Inside a dry robot joint, this piece clamps the inner ring of the output bearing, 25 mm in bore, onto the output hub, while the gear's flexspline is screwed to the same hub through it. The hub's end lies 0.05 mm below the ring's face and carries an 11 mm pilot, eight M4 threads on a 19.5 mm circle starting at 22.5°, and two pressed 2.5 mm dowels on a 21 mm circle at 0° and 180°; the flexspline's boss, 28 mm across, bears on the far side, and the bearing's still ring begins at 33 mm. The joint peaks at 37 Nm, and 96 are needed a year.

A flat washer is enough: 29 mm across, it covers 2 mm of the turning ring and stays 2 mm clear of the still one. Because the hub ends 0.05 mm short, the screws pull the disc onto the bearing first.

The joint's torque crosses the disc by friction. At 37 Nm and a friction of 0.15, each M4 screw needs 37 / (8 × 0.00975 × 0.15) = 3.2 kN, within reach of a high-strength stainless screw. The dowels are a second line, so their holes are 2.6 mm and carry nothing until something slips.

I choose 316 sheet, 1.5 mm thick: hard enough under the boss and cheap in joint length. The laser cuts the blank. The holes are drilled and reamed, since only 0.5 mm of metal stands between a dowel hole and its neighbouring screw holes.

CAD program (FreeCAD, mm):

```python
"""Clamp disc 17. Clamps the output bearing's inner ring between hub and flexspline."""

import FreeCAD as App
import Part
from FreeCAD import Vector
from math import cos, radians, sin

DISC_T = 1.5
CUP_SCREWS = [22.5 + 45 * k for k in range(8)]
CUP_PINS = (0, 180)
CUP_PIN_PLAY = 0.1                           # the dowels are pressed into the hub, and slip through clamp disc and flexspline

BEARING = (25, 41, 8)                        # crossed rollers: bore, outside, width
CUP_BORE = 11
CUP_PCD = 19.5
CUP_SCREW = 4
CUP_PIN_PCD = 21
CLEAR = {2: 2.4, 2.5: 2.9, 3: 3.4, 4: 4.5, 5: 5.5, 6: 6.6}


def polar(r, angle, z=0.0):
    return Vector(r * cos(radians(angle)), r * sin(radians(angle)), z)


def make_ring(bore, outside, length):
    return Part.makeCylinder(outside / 2, length).cut(Part.makeCylinder(bore / 2, length))


def cup_holes(deep):
    """Eight screws hold the joint's 37 Nm by friction, and two dowels stand between them."""
    screws = [Part.makeCylinder(CLEAR[CUP_SCREW] / 2, deep, polar(CUP_PCD / 2, a)) for a in CUP_SCREWS]
    pins = [Part.makeCylinder((2.5 + CUP_PIN_PLAY) / 2, deep, polar(CUP_PIN_PCD / 2, a)) for a in CUP_PINS]
    return screws + pins


blank = make_ring(CUP_BORE + 0.1, BEARING[0] + 4, DISC_T)
holes = cup_holes(DISC_T)

result = blank.cut(holes)
Part.show(result)
```
